Under a small rotary table, a screw pulls the table's spindle down through a ball bearing so that the table stays seated on its housing. This part passes the screw's pull to the bearing and turns with the spindle.

Positions are from the bearing's lower face:
- Bearing: 15 mm bore; inner ring 19.2 mm outside, outer ring from 19.7 mm. The outer ring and seal stand still.
- Spindle: ends 1.5 mm up inside the bore, with an M5 thread.
- Screw: countersunk M5, 90 degrees, 11.2 mm across the full cone.
- Housing: a 24 mm hole below the bearing, which should be covered against chips.
- The tool's foot lies 2.5 mm below; neither part nor screw may touch it.

The pull is about 250 N. The screw must be able to take up wear later without the part meeting the spindle. Quantity: 1,500 a year.

Only 2.5 mm is free below the bearing, so this is a thin stepped disc with a sunk screw. It is turned from free-cutting steel and blackened; 250 N on the inner ring is only 250 / 107 mm² = 2.3 MPa.

A land 19 mm across and 0.3 mm high touches the inner ring alone. Outside it the disc stands 0.3 mm off the still outer ring and seal. The disc is 23.5 mm across and nearly fills the 24 mm hole, which keeps most chips from the bearing. Its outer face lies 2.2 mm down, 0.3 mm clear of the foot.

A 14.8 mm spigot enters the bearing's bore. It limits sideways shift to 0.1 mm, so the disc cannot rub in the hole, where it has 0.25 mm. It also thickens the middle to 3.2 mm, which the 2.85 mm deep countersink needs. At 1 mm long it leaves 0.5 mm to the spindle for taking up wear.

CAD program (build123d, mm):

```python
"""Retaining washer, drawn upside down: z = 0 is the outer face, the bearing's lower face is at z = -2.2 and the spigot points to -z."""

from build123d import *

BEARING_D = 15
LIP_D = 24
KEEPER_D, KEEPER_T, KEEPER_HOLE, KEEPER_SINK = LIP_D - 0.5, 2.2, 5.5, 11.2  # it covers the bearing; for ISO 10642 M5
KEEPER_LAND, KEEPER_SPIGOT = (19, 0.3), (BEARING_D - 0.2, 1)  # on and in the inner ring
UP = (Align.CENTER, Align.CENTER, Align.MIN)


def rod(d, z0, z1, mode=Mode.ADD):
    with Locations((0, 0, z0)):
        Cylinder(d / 2, z1 - z0, align=UP, mode=mode)


with BuildPart() as washer:
    rod(KEEPER_D, KEEPER_LAND[1] - KEEPER_T, 0)
    rod(KEEPER_LAND[0], -KEEPER_T, 0)
    rod(KEEPER_SPIGOT[0], -KEEPER_T - KEEPER_SPIGOT[1], 0)
    CounterSinkHole(KEEPER_HOLE / 2, KEEPER_SINK / 2, counter_sink_angle=90)

result = washer.part
```
